To free the work, the operator of a manual tube bender pulls the ratchet's pawl out of a toothed wheel by hand. We need the piece that the fingers take hold of.

- It joins two parallel 4 mm steel plates, which carry the pawl pin at their other end, 162 mm away.
- The pawl pin holds the plates 48.8 mm apart. They must stay parallel, or they will bind on the bars between them.
- Each plate has a 9 mm hole for this part and a rounded end of 12.5 mm radius about that hole.
- The pull is by hand, at most 500 N, outward and sideways.
- It is handled many times a day in a dry workshop, sometimes with gloves.
- Yearly need: 500.

This is a handle and a spacer in one, and it is lightly loaded. With 500 N in the middle of 48.8 mm, the bending moment is 500 x 48.8 / 4 = 6,100 N mm. A 25 mm bar has a section modulus of 1,534 mm³, so the stress is 4 N/mm². Plain S235 bright bar is therefore enough, and it needs no hardening.

The 25 mm diameter matches the rounded ends of the plates, so no plate corner stands out beside the fingers. The length is 48.8 mm, the same as the distance set by the pawl pin, which keeps the plates parallel.

Each end is faced and tapped M8, 14 mm deep, for a bolt through the plate's 9 mm hole. The edges have 0.5 mm chamfers. The lathe work is only facing, chamfering, drilling and tapping, which suits 500 a year without special tools. Black oxide is enough protection in a dry workshop.

The model, in CadQuery:

```python
"""Release grip."""

import cadquery as cq

BAR = 25
PLATE = 12
EDGE = 0.5
M8 = 8
CORE = {M8: 6.8}
WHEEL_RING = 5
THIN_RING = 3
WHEEL_PLAY = 0.6
Z_LOWER_BAR = 803
Z_LOWER_ROCKER = Z_LOWER_BAR + BAR + THIN_RING
Z_WHEEL = Z_LOWER_ROCKER + PLATE + WHEEL_RING
Z_TABLE = Z_WHEEL + PLATE
Z_UPPER_ROCKER = Z_TABLE + WHEEL_RING + WHEEL_PLAY
SPACER_D, ROCKER_GAP = 25, Z_UPPER_ROCKER - Z_LOWER_ROCKER - PLATE
PAWL_PLAY = 2.2  # takes up the tolerance of two rolled plates
PAWL_H = ROCKER_GAP + 2 * PLATE + PAWL_PLAY
GRIP_THREAD = 14


def run_out(d):
    """How much deeper than its thread a blind hole is drilled."""
    return 2 * (d - CORE[d])


def blind_thread(d, depth):
    r, floor = CORE[d] / 2, -depth - run_out(d)
    return (
        cq.Workplane("XZ")
        .polyline([(0, floor - 0.36 * r), (r, floor), (r, -depth), (d / 2, -depth), (d / 2, 0), (0, 0)])
        .close()
        .revolve(360, (0, 0), (0, 1))
    )


thread = blind_thread(M8, GRIP_THREAD)

grip = (
    cq.Workplane("XY")
    .circle(SPACER_D / 2)
    .extrude(PAWL_H)
    .faces("<Z or >Z")
    .edges()
    .chamfer(EDGE)
    .cut(thread.mirror("XY"))
    .cut(thread.translate((0, 0, PAWL_H)))
)

result = grip
```
